- Job: in a slip clutch, let the bolt be tightened hard while a spring stack is pressed by a set amount only.
- Datum: the flat end of the spindle, with an M10 thread in its middle.
- Foot: stands on shim rings, 10 × 16 mm. Their stack is 1.5 mm nominal and is changed on test.
- Springs: seven discs with a 14.2 mm bore. The top one's inner edge must be held 17.88 mm above the datum and pushes up with 1,880 N.
- The spring cup below has a 14.5 mm hole and moves along the part as the clutch wears.
- Bolt: M10 × 35, head 16 mm across flats, tightened to 30 N·m, about 15 kN. The spindle's thread is 19 mm deep.
- Dry, indoors. Five a year.

The bolt's 15 kN must pass through a thin sleeve, because the discs leave only 14.2 mm. I make the body 14 mm, which also centres the discs, and the bore 10.5 mm for the bolt. At the chamfered foot 54 mm² remain, so the stress is 15,000 / 54 = 278 MPa. Mild steel would yield. 42CrMo4, bought tempered, has ample reserve and needs no heat treatment after turning.

The body is 16.38 mm long. With 1.5 mm of shims it holds the top disc at 17.88 mm. A 22 mm flange, 1.5 mm thick, covers the disc's inner edge. The disc presses right beside the body, so the flange is mainly sheared: 1,880 / (π × 14 × 1.5) = 28 MPa.

It is turned from bar in one holding, parted off and zinc plated.

The part in build123d (millimetres):

```python
"""Clutch spacer. The part's z = 0 is its foot, on the shims, 1.5 above the spindle's flat end.
SLEEVE_END, SPINDLE_TOP, DISC_Z and CLUTCH_SPACER_Z are heights above a plane 66 below that end."""

import math
from build123d import *

CLEAR = {2: 2.4, 3: 3.4, 4: 4.5, 5: 5.5, 6: 6.6, 8: 9, 10: 10.5, 12: 12.5}
SLEEVE_END = 69
SPINDLE_TOP = 66
SPRING_CAP_H = 14.5
SPRING_ROOM = (28.5, 12.5)
DISC, DISC_CONE, DISC_SET, DISCS = (28, 14.2, 1.5), 0.65, 0.31, 7  # DIN 2093 A, each pressed to 1,880 N; 0.1 of wear costs 4 %
DISC_H = DISC[2] + DISC_CONE - DISC_SET
DISC_Z = SLEEVE_END + SPRING_CAP_H - SPRING_ROOM[1]
CLUTCH_SHIM = (16, 10, 1.5)  # DIN 988, stacked at the slip test in steps of 0.05, to 2.8 at most; a thicker stack slips sooner
CLUTCH_SPACER_Z = SPINDLE_TOP + CLUTCH_SHIM[2]
CLUTCH_SPACER_D, CLUTCH_SPACER_L, CLUTCH_FLANGE = 14, DISC_Z + DISCS * DISC_H - CLUTCH_SPACER_Z, (22, 1.5)


def chamfered(points):
    """A closed outline in which a third number breaks that corner."""
    out = []
    for before, here, after in zip(points[-1:] + points[:-1], points, points[1:] + points[:1]):
        if len(here) == 2:
            out.append(here)
            continue
        for other in (before, after):
            share = here[2] / math.dist(here[:2], other[:2])
            out.append((here[0] + (other[0] - here[0]) * share, here[1] + (other[1] - here[1]) * share))
    return out


def half_section(points):
    """The sketch of a turned piece from (radius, z, chamfer)."""
    with BuildSketch(Plane.XZ) as sketch:
        Polygon(*chamfered(points), align=None)
    return sketch.sketch


CLUTCH_SPACER_H = CLUTCH_SPACER_L + CLUTCH_FLANGE[1]
CLUTCH_SPACER_OUTLINE = [(CLEAR[10] / 2, 0), (CLUTCH_SPACER_D / 2, 0, 0.3), (CLUTCH_SPACER_D / 2, CLUTCH_SPACER_L), (CLUTCH_FLANGE[0] / 2, CLUTCH_SPACER_L),
                         (CLUTCH_FLANGE[0] / 2, CLUTCH_SPACER_H), (CLEAR[10] / 2, CLUTCH_SPACER_H)]

with BuildPart() as spacer:
    revolve(half_section(CLUTCH_SPACER_OUTLINE), Axis.Z)

result = spacer.part
```
